A hand-turned lead screw sets the position of a slide, and a knock on its crank must not turn it. Design the clamp for the screw's far end. Sizes are from the screw's axis.

The journal is 11.99 mm in diameter and stands 17 mm out of a flat aluminium end plate. The plate has four M5 threads on a 40 mm circle at 45°, and reaches 38 above the axis and 44 below. The operator works the clamp from above with a bought clamping lever: M6 stud, 32 long, 10 mm seat. A quarter turn must take it from free to tight.

It has to hold 3 N m, which is 80 N on the 36 mm crank. Volume is 20 a year. Clean, dry room.

A slit block does this with one piece and no loose pads. I mill it from 6061-T6 and saw the slit last, so the bore is cut while the block is still stiff.

It is 50 × 42 × 16 mm, with a 12.03 mm bore. The 1.6 mm slit runs through the bore and ends 12 mm beyond the axis, which leaves a 12 mm web as hinge. The lever's screw is 17 mm out on the open side: clearance in the upper half, thread in the lower.

The web bends about its middle, 18 mm from the axis and 35 mm from the lever's screw. A quarter turn of M6 closes the slit by 0.25 mm there and by 0.25 × 18 / 35 = 0.13 mm at the journal, more than the 0.04 mm of play. Holding 3 N m at a friction of 0.15 takes 1.7 kN on the journal, or 0.9 kN at the screw, on top of what bends the web.

Only two of the M5 threads are used, both at the hinge end, so the jaws stay free to close.

The part in build123d (millimetres):

```python
"""Lock block. The lead screw's axis is z, and y points up."""

from build123d import *

CLEAR = {3: 3.4, 4: 4.5, 5: 5.5, 6: 6.6, 8: 9, 10: 11}
JOURNAL = 12
CAP_PCD = 40
LOCK_BACK, LOCK_FRONT, LOCK_H, LOCK_T, LOCK_SCREW, LOCK_SLIT, LOCK_SLIT_END = -24, 26, 42, 16, 17, 1.6, -12
LOCK_BORE, LOCK_CORNER = JOURNAL + 0.03, 3
HIGH = (Align.CENTER, Align.CENTER, Align.MAX)
TO_LEFT = Plane((0, 0, 0), x_dir=(-1, 0, 0), z_dir=(0, 1, 0)).location


def ring(diameter, count, start=0, z=0):
    return [Rot(0, 0, start + 360 * k / count) * Pos(diameter / 2, 0, z) for k in range(count)]


CAP_HOLES = ring(CAP_PCD, 4, 45)
LOCK_HOLES = CAP_HOLES[1:3]


def drilled(d, depth):
    """A hole that goes down from each current location."""
    Cylinder(d / 2, depth, align=HIGH, mode=Mode.SUBTRACT)


with BuildPart() as block:
    with BuildSketch(), Locations(((LOCK_BACK + LOCK_FRONT) / 2, 0)):
        RectangleRounded(LOCK_FRONT - LOCK_BACK, LOCK_H, LOCK_CORNER)
    extrude(amount=LOCK_T)
    Hole(LOCK_BORE / 2)
    with Locations((LOCK_SLIT_END, 0, 0)):
        Box(LOCK_FRONT - LOCK_SLIT_END, LOCK_SLIT, LOCK_T, align=(Align.MIN, Align.CENTER, Align.MIN), mode=Mode.SUBTRACT)
    with Locations(*LOCK_HOLES):
        Hole(CLEAR[5] / 2)
    with Locations(Pos(LOCK_SCREW, LOCK_H / 2, LOCK_T / 2) * TO_LEFT):
        drilled(CLEAR[6], LOCK_H / 2)
        drilled(6, LOCK_H)

result = block.part
```
